Eight cables and an air tube rise through the first axis of a robot, in a bundle about 56 mm across. This part keeps them away from the grease and the gear that turns around them. Heights are from the face on which it stands.

- It stands on a 1 mm gasket over an 8 mm plate with a bore of 80; four M6 screws from above on a 102 circle.
- From 114 to 169 mm up, a gear with a 90 mm bore spins round it.
- Between 174 and 184 a shaft seal 80 × 100 × 10 runs on it, turning ±180° at up to 120°/s.
- During assembly the part is pushed up through the seal from below.
- Rubber bushes protect the cables at both ends.
- 300 a year.

The seal fixes the outside at 80 mm, and the gear's 90 mm bore then clears it by 5 all round. A bore of 72 takes the 56 mm bundle with room to shift as it twists, and leaves a 4 mm wall.

The tube is turned from C45 hollow bar, with little to bore out. C45 can also be induction hardened, which the seal's track needs: the lip rubs on the same short band for the robot's whole life. That band is then ground.

A flange 120 across and 7 thick carries the four screws and presses the gasket. Below it a 9 mm spigot, 0.04 mm under size, passes gasket and plate and centres the tube. The top ends 11 mm above the seal and tapers by 2.25 mm a side over the last 5, for the lip to slide on. An 80 mm shaft should enter a lip seal at 75.5 or less, and that is what the end measures; with a taper of 1 mm a side it would still be 78 mm across, and the lip could catch on it and fold. The slope is 24°, and both its edges are rounded by 0.5 mm. At the tip 1.75 mm of wall is left, before the edges are broken.

The part in FreeCAD (millimetres):

```python
"""Cable tube. The face on which its flange stands is z = 165."""

import FreeCAD as App
import Part
from FreeCAD import Vector

Z = Vector(0, 0, 1)
LEAD_IN = 0.5
SLIP = 0.04
CLEAR = {3: 3.4, 4: 4.5, 5: 5.5, 6: 6.6, 8: 9, 10: 11, 12: 13.5, 16: 17.5, 20: 22}
GASKET_T = 1
NOSE = (2.25, 5, 0.5)  # the taper on which this tube enters its lip seal, at 75.5 across: depth, length, radius of its edges
BASE_RIM_Z = 165
FLOOR_PLATE_T = 8
TUBE_1_D, TUBE_1_BORE, TUBE_1_TOP, TUBE_1_FLANGE, TUBE_1_PCD = 80, 72, 360, 120, 102


def broken(profile, size=LEAD_IN):
    """An (r, z) profile, counter-clockwise, with a lead-in on each square outside corner."""
    points = [Vector(r, 0, z) for r, z in profile]
    out = []
    for a, b, c in zip(points[-1:] + points[:-1], points, points[1:] + points[:1]):
        p, q = (b - a).normalize(), (c - b).normalize()
        outside = p.cross(q).y < -0.99
        out += [b - p * size, b + q * size] if outside else [b]
    return out


def spin(points):
    """Revolves a profile in the XZ plane about the z axis."""
    face = Part.Face(Part.makePolygon(points + points[:1]))
    return face.revolve(Vector(0, 0, 0), Z, 360)


TUBE_1_Z = (BASE_RIM_Z - GASKET_T - FLOOR_PLATE_T, BASE_RIM_Z + 7)  # foot, and top of the flange

deep, long, r = NOSE
foot_r = (TUBE_1_D - SLIP) / 2
tube_r = TUBE_1_D / 2
bore_r = TUBE_1_BORE / 2
flange_r = TUBE_1_FLANGE / 2

piece = spin(broken([
    (foot_r, TUBE_1_Z[0]),
    (foot_r, BASE_RIM_Z),
    (flange_r, BASE_RIM_Z),
    (flange_r, TUBE_1_Z[1]),
    (tube_r, TUBE_1_Z[1]),
    (tube_r, TUBE_1_TOP - long),
    (tube_r - deep, TUBE_1_TOP),
    (bore_r, TUBE_1_TOP),
    (bore_r, TUBE_1_Z[0]),
]))

# both edges of the taper
rims = [
    e for e in piece.Edges
    if isinstance(e.Curve, Part.Circle)
    and any(
        abs(e.Curve.Radius - rim_r) < 1e-4 and abs(e.Curve.Center.z - z) < 1e-4
        for rim_r, z in ((tube_r - deep, TUBE_1_TOP), (tube_r, TUBE_1_TOP - long))
    )
]
piece = piece.makeFillet(r, rims)

# screw holes
hole = Part.makeCylinder(
    CLEAR[6] / 2,
    TUBE_1_Z[1] - BASE_RIM_Z + 2,
    Vector(TUBE_1_PCD / 2, 0, BASE_RIM_Z - 1),
)
holes = [hole.rotated(Vector(0, 0, 0), Z, 360 * k / 4) for k in range(4)]

result = piece.cut(holes)
Part.show(result)
```
